This is the bore in which a hand pump's plunger works, on a jack whose overload valve opens at 640 bar. It mounts upright in the cast base.

Take the floor of the base's washer recess as datum. The recess is 24.2 mm across and 1 mm deep and holds a copper ring, 20 × 24 × 1.5 mm. Below it the base is tapped M20 × 1.5 for 13.5 mm, and the oil chamber ends 17 mm down.

The plunger's shank is 9.46 mm in diameter. At the bottom of its stroke its foot is 12 mm below datum, and the underside of its 16 mm head is 25 mm above; the head should land on your part there. It rises 20 mm. Its seal lies 3 to 6.6 mm above the foot and must never leave the bore.

The reservoir wall is 17 mm from the plunger's axis. Expect damp and oil outside. Quantity is 4,000 a year.

The barrel must hold 640 bar, guide the plunger and stop its head. I turn it from C45 hexagon bar, so the spanner flats come with the stock. At 24 mm across flats the hexagon covers the whole copper ring, and its corners reach 13.9 mm, inside the 17 allowed.

The hexagon is 23.5 mm high, which puts its top 25 mm above datum over the ring. With a 13.5 mm threaded spigot the bore is 37 mm long. At the top of the stroke the seal is still 10 mm below the mouth. The bore is reamed to 9.5 mm and chamfered to lead the seal in.

A relief under the hexagon lets the thread run out and leaves 17.5 mm, the thinnest wall. Hoop stress there is 64 × (8.75² + 4.75²)/(8.75² − 4.75²) = 117 MPa.

Oil creeps up the thread to the ring and lifts with 64 × π/4 × (20² − 9.5²) = 15.6 kN. Tightening to 120 Nm clamps with about 120/(0.2 × 0.02) = 30 kN, so the joint stays shut.

C45 rusts in the damp, so the hexagon is painted outside; the bore, the thread and the face on the ring stay bare.

The model, in CadQuery:

```python
"""Pump barrel, upright; z = 0 is the hexagon's underside, on the copper ring, 1.5 mm above the recess floor."""

import math

import cadquery as cq

UNDERCUT = 2.5
LEAD_IN = 1
PUMP_BORE, BARREL_AF, BARREL_H, BARREL_THREAD, BARREL_SPIGOT = 9.5, 24, 23.5, 20, 13.5

barrel = (
    cq.Workplane("XY")
    .polygon(6, BARREL_AF / math.cos(math.radians(30)))
    .extrude(BARREL_H)
    .faces("<Z")
    .workplane()
    .circle((BARREL_THREAD - UNDERCUT) / 2)
    .extrude(UNDERCUT)
    .faces("<Z")
    .workplane()
    .circle(BARREL_THREAD / 2)  # M20x1.5
    .extrude(BARREL_SPIGOT - UNDERCUT)
    .faces("<Z")
    .edges()
    .chamfer(LEAD_IN)
    .faces(">Z")
    .workplane()
    .hole(PUMP_BORE)
    .faces(">Z")
    .edges("%CIRCLE")
    .chamfer(LEAD_IN / 2)
)

result = barrel
```
